Fast gear of a micro servo, next to the motor. It spins free on a steel pin, 1.0 across, at up to 3,450 rpm both ways. Dimensions are in mm from the centre of its underside, z up.

- Motor pinion: brass, 9 teeth, module 0.2, shift 0.5, tip radius 1.18, 5.52 away, z −0.2 to 1.6. Reduction 5.2.
- Driven wheel: glass-filled PBT, 48 teeth, module 0.2, shift −1.21, tip radius 4.71, 5.8 away on the opposite side, z 1.0 to 2.1. Reduction 4.
- Thrust pad below at z −0.05; next gear above at z 2.4.
- Case wall at radius 4.82.

At stall it passes on 4.3 mN·m. It runs greased, and we make 200,000 servos a year with one in each.

Loads are small here: 1 N at the wheel, and 4.3 / 1.16 = 3.7 N at the pinion. I estimate about 40 MPa at the pinion's roots when stalled, still to be tested, against about 45 MPa yield for plain nylon. So I leave out the glass, whose fibres would wear the brass pinion at this speed.

The wheel has 47 teeth and a face of only 0.7 mm. Its tips reach radius 4.72, which leaves 0.1 mm to the wall. The pinion has 12 teeth, moulded in one piece with the wheel and reaching past the full 1.1 mm face of the next one.

The bore is 1.03 mm, for 0.03 mm of running play, with a lead-in at the bottom so that the gear drops onto the pin. A 0.15 mm collar on top keeps the next gear off the teeth. Overall height is 2.35 mm.

The model, in CadQuery:

```python
"""First gear."""

from math import acos, cos, pi, radians, sin, tan
import cadquery as cq

PRESSURE_ANGLE, THINNING = 20, 0.05  # each tooth is thinned by so many modules for backlash
# module, count, shift, tip_r, root_r
FIRST_WHEEL = (0.2, 47, -0.88, 4.72, 4.3)
FIRST_PINION = (0.2, 12, 0.35, 1.47, 1.02)
GEAR1_FACE = 0.7
GEAR2_FACE = 1.1
END_FLOAT, WHEEL_GAP = 0.05, 0.3  # three end floats lie in each stack; two neighbouring wheels can close by four at most
GEAR1_Z = 14.2
GEAR2_Z = GEAR1_Z + GEAR1_FACE + WHEEL_GAP
GEAR3_Z = GEAR2_Z + GEAR2_FACE + WHEEL_GAP
RUNNING = 0.03
SNUG = 0.02
LEAD_IN = 0.15
GATE_X, GATE_WELL_D, GATE_WELL_DEPTH = -2.6, 1.4, 0.25  # a gate's stub stays in this well; its weld line runs down the middle of a tooth
COLLAR_H = 0.15  # a plain collar on each pinion takes the end thrust
PIN_D = 1.0


def polar(r, angle):
    return r * cos(angle), r * sin(angle)


def gear_plan(teeth, z=0):
    """Involute teeth whose roots are one arc, tangent to both flanks; the first tooth points to +x."""
    module, count, shift, tip_r, root_r = teeth
    alpha, pitch = radians(PRESSURE_ANGLE), 2 * pi / count
    pitch_r = module * count / 2
    base_r, thickness = pitch_r * cos(alpha), module * (pi / 2 + 2 * shift * tan(alpha) - THINNING)

    def roll(r):
        return acos(min(base_r / r, 1))

    def half_angle(r):
        return thickness / (2 * pitch_r) + tan(alpha) - alpha - tan(roll(r)) + roll(r)

    def root_under(r):
        """How deep the arc reaches that leaves the flanks at radius r."""
        gap = pitch / 2 - half_angle(r)
        return r * (cos(roll(r)) - sin(gap)) / cos(gap + roll(r))

    foot_r = min((root_r + module * k / 500 for k in range(500)), key=lambda r: abs(root_under(r) - root_r))
    start_r = max(base_r, foot_r)
    radii = [start_r + (tip_r - start_r) * share for share in (0, 0.03, 0.1, 0.25, 0.5, 0.75, 1)]
    start_angle = half_angle(start_r)

    plan = cq.Workplane("XY", origin=(0, 0, z)).moveTo(*polar(start_r, -start_angle))
    for k in range(count):
        middle = k * pitch
        rising = [polar(r, middle - half_angle(r)) for r in radii]
        falling = [polar(r, middle + half_angle(r)) for r in reversed(radii)]
        plan = (
            plan.spline(rising[1:], includeCurrent=True)
            .threePointArc(polar(tip_r, middle), falling[0])
            .spline(falling[1:], includeCurrent=True)
        )
        if start_r > foot_r:
            plan = plan.lineTo(*polar(foot_r, middle + start_angle))
        plan = plan.threePointArc(
            polar(root_r, middle + pitch / 2), polar(foot_r, middle + pitch - start_angle)
        )
        if start_r > foot_r:
            plan = plan.lineTo(*polar(start_r, middle + pitch - start_angle))
    return plan.close()


wheel = FIRST_WHEEL
face = GEAR1_FACE
pinion = FIRST_PINION
pinion_root_r = pinion[-1]
height = GEAR3_Z - END_FLOAT - GEAR1_Z
shaft_d = PIN_D
bore_r = (shaft_d + RUNNING) / 2

bore = cq.Workplane("XY").circle(bore_r).extrude(height)
lead_in = cq.Solid.makeCone(bore_r + LEAD_IN, bore_r, LEAD_IN)
gate_well = cq.Solid.makeCone(
    GATE_WELL_D / 2, GATE_WELL_D / 2 - GATE_WELL_DEPTH, GATE_WELL_DEPTH, pnt=cq.Vector(GATE_X, 0, 0)
)

result = (
    gear_plan(wheel)
    .extrude(face)
    .union(gear_plan(pinion, face).extrude(height - COLLAR_H - face))
    .union(cq.Workplane("XY").circle(pinion_root_r - SNUG).extrude(height))
    .cut(bore)
    .cut(lead_in)
    .cut(gate_well)
)
```
